Please draw the wheel axle for a toy robot's drive. Datum: its middle, where an upright shaft points down at it and ends 3.5 mm above its centre line.

To one side sits a bevel gear with a 2.96 mm bore. It reaches from 4.6 to 9.0 mm and must come to rest exactly at 4.6 mm. The housing's bearings are 3.15 mm holes, from 9.3 to 10.7 mm out on both sides. The wheels have blind bores of 2.46 mm that open at 11.1 mm and end at 16.5 mm. Gear and wheels must turn with the axle.

Each wheel carries up to 37 N, 14.8 mm out, in a 10 s test. The torque is 0.08 N m. The toy lives indoors and sees damp floors. We build 50,000 a year.

At 50,000 a year this is a headed wire part: one blow steps the ends down, the next upsets the collar, and no metal is cut away. C10C is made for that, and nickel plating keeps off rust.

The 3 mm body runs in the bearings. A 5 mm collar, 1 mm wide, ends at 4.6 mm and stops the gear; its rim stays 1 mm below the shaft's end. From 10.9 mm outward the ends taper to 2.5 mm. The gear therefore slides over them without touching the knurls that later grip the wheels. The knurls are rolled on afterward and shown plain.

The length is 33 mm, so each end meets the floor of its wheel's bore and sets the track. At the step the bending stress is 37 × 3.45 / 1.53 = 83 MPa, far below yield.

The part in CadQuery (millimetres):

```python
"""Axle, drawn on end: z runs along it from its middle, toward the mitre gear. Knurled under the wheels and that gear."""

import cadquery as cq

TURRET_BOX = (21.4, 42.0)
SHAFT_END_D = 3.0
AXLE_D, AXLE_END_D, AXLE_L, AXLE_COLLAR = SHAFT_END_D, 2.5, 33.0, (5.0, 1.0)  # the mitre gear passes over the wheel's knurl untouched
MITRE_TEETH = 14
MITRE_MODULE = 1.0
MITRE_FACE = 2.4
MITRE_BACK = MITRE_MODULE * MITRE_TEETH / 2
MITRE_TOE = MITRE_BACK - MITRE_FACE


def turned(profile):
    """A profile of (radius, height), revolved about z."""
    return cq.Workplane("XZ").polyline(profile).close().revolve(360, (0, 0), (0, 1))


def pin_profile(d, start, end):
    return [(0, start), (d / 2 - 0.3, start), (d / 2, start + 0.3), (d / 2, end - 0.3), (d / 2 - 0.3, end), (0, end)]


def collar_profile(shank, d, low, high):
    return [(shank / 2, low), (d / 2 - 0.2, low), (d / 2, low + 0.2), (d / 2, high - 0.2), (d / 2 - 0.2, high), (shank / 2, high)]


def axle_profile():
    """The mitre gear's toe stops on the collar; the ends are stepped down outside the turret's walls."""
    ends, step, end, r = pin_profile(AXLE_END_D, -AXLE_L / 2, AXLE_L / 2), TURRET_BOX[0] / 2 + 0.2, AXLE_END_D / 2, AXLE_D / 2
    collar = collar_profile(AXLE_D, AXLE_COLLAR[0], MITRE_TOE - AXLE_COLLAR[1], MITRE_TOE)
    return [*ends[:3], (end, -step - 0.45), (r, -step), *collar, (r, step), (end, step + 0.45), *ends[3:]]


result = turned(axle_profile())
```
